Two grey ears sit on the sides of our toy robot's orange head, so the yearly need is 400,000. One shape should serve left and right.

Coordinates from the middle of the head: x outward, y up, z toward the face, mm. The head splits at z 0 and closes along z. Each side has an opening that crosses the split. At x 26.5 its corners (z, y), less 0.1 of play, are (2.3, ±5), (0, ±7), (−14, ±5.9) and (−15.5, ±4.2). Its flanks lean 22° inward going outward, except at the rear end, which is square at z −15.6. There a ledge inside the head gives a floor at x 24.8, from z −13.8 back. The whole opening with this floor is turned by 0.6° about the upright line through x 24.8, z 0, its rear outward, so that the floor has draft. The ear sits turned with it, and the sizes here are given without the turn. Behind the ear a screw pillar, 6.6 across at x 21.3 and y 0, runs along z from the back of the head to z 5.4, so its side lies at x 24.6.

The head is 28.2 at its widest, and the ear should stand visibly proud of it. Children will push it inward with a thumb, about 20 N, and pick at it with their nails.

Nails pull outward and thumbs push inward, so the ear needs a stop both ways. Its flanks taper by 22° like the opening, and the closed head holds it from coming out. At the rear the heel is cut square and lies on the ledge, which stops it from being pushed in there. The front end has no ledge, but the screw pillar stands 24.8 − 24.6 = 0.2 mm behind it and catches its front wall and middle rib. A thumb's 20 N on it is still to be tested.

I mould it in grey ABS as a hollow block, 5.2 mm high from the ledge to its face. The face lies at x 30, 1.8 mm beyond the head. The sloping side walls are 1.1 mm thick, the heel's 1.2 and the face 1.4, or 1.1 under its sunk panel. A 0.6 mm rib along the middle stiffens the face against a thumb. With its draft it is 0.67 mm thick at the face, about 60% of the 1.1 mm on which it stands, as is usual. A 0.9 mm rib would be over 80% and leave a sink mark along the panel.

The shape is symmetrical about its long axis, so one mould makes both ears. Outer edges have a 0.4 mm radius, and a panel of 10.5 × 7.6 mm is sunk 0.3 mm into the face.

CAD program (CadQuery, mm):

```python
"""Ear. Its origin is the head's point x 24.8, y 0, z 0; X runs toward the face (the head's z) and Z outward (the head's x)."""

from math import radians, tan
import cadquery as cq

WALL = 1.4
THIN = 1.2  # inner walls and small pieces
DRAFT = 1
FINE_DRAFT = 0.5  # ribs, bosses and bores
COVE_R = 0.6
EAR = [(2.3, 5), (0, 7), (-14, 5.9), (-15.5, 4.2)]  # (X, Y) of its upper half, at the head's wall
EAR_BACK, EAR_WALL_X, EAR_FACE, EAR_TAPER, EAR_EDGE_R = 24.8, 26.5, 30, 22, 0.4
EAR_HEEL = 0.1
EAR_RIB = 0.6  # about 60% of the face under the panel, against a sink mark
EAR_PANEL, EAR_PANEL_AT, EAR_PANEL_DEPTH = (10.5, 7.6), -6.6, 0.3


def ear_plug(grow=0, top=EAR_FACE - EAR_BACK, edge_r=0):
    """The ear's tapered block: X toward the face, Z outward. Its heel is cut square under the head's skin, which so ends in a blunt edge."""
    points = [*EAR, *((x, -y) for x, y in reversed(EAR))]
    plug = (
        cq.Workplane("XY")
        .polyline(points)
        .close()
        .offset2D((EAR_WALL_X - EAR_BACK) * tan(radians(EAR_TAPER)) + grow, "intersection")
        .extrude(top, taper=EAR_TAPER)
    )
    if edge_r:
        plug = plug.edges("not <Z").fillet(edge_r)
    heel = [cq.Vector(x, y, 0) for x, y in points[len(EAR) - 2 : len(EAR) + 2]]
    for a, b in zip(heel, heel[1:]):
        outward = (b - a).normalized().cross(cq.Vector(0, 0, 1)) + cq.Vector(0, 0, tan(radians(DRAFT)))
        waste = (
            cq.Workplane(cq.Plane(origin=a, normal=outward))
            .workplane(offset=EAR_HEEL + grow)
            .rect(100, 100)
            .extrude(50)
        )
        plug = plug.cut(waste)
    return plug


def make_ear():
    height = EAR_FACE - EAR_BACK
    foot, head = EAR_RIB / 2, EAR_RIB / 2 + height * tan(radians(FINE_DRAFT))
    rib = (
        cq.Workplane("YZ", origin=(-20, 0, 0))
        .polyline([(-foot, 0), (foot, 0), (head, height), (-head, height)])
        .close()
        .extrude(25)
    )
    room = (
        ear_plug(-THIN, height - WALL)
        .edges("not <Z")
        .fillet(COVE_R)
        .cut(rib)
        .edges("not <Z")
        .filter(lambda edge: abs(edge.Center().y) < EAR_RIB)  # along the rib's sides
        .fillet(COVE_R / 2)
    )
    panel = (
        cq.Workplane("XY", origin=(EAR_PANEL_AT, 0, height))
        .rect(*EAR_PANEL)
        .extrude(-EAR_PANEL_DEPTH)
        .edges("|Z")
        .fillet(1)
    )
    return ear_plug(edge_r=EAR_EDGE_R).cut(room).cut(panel)


result = make_ear()
```
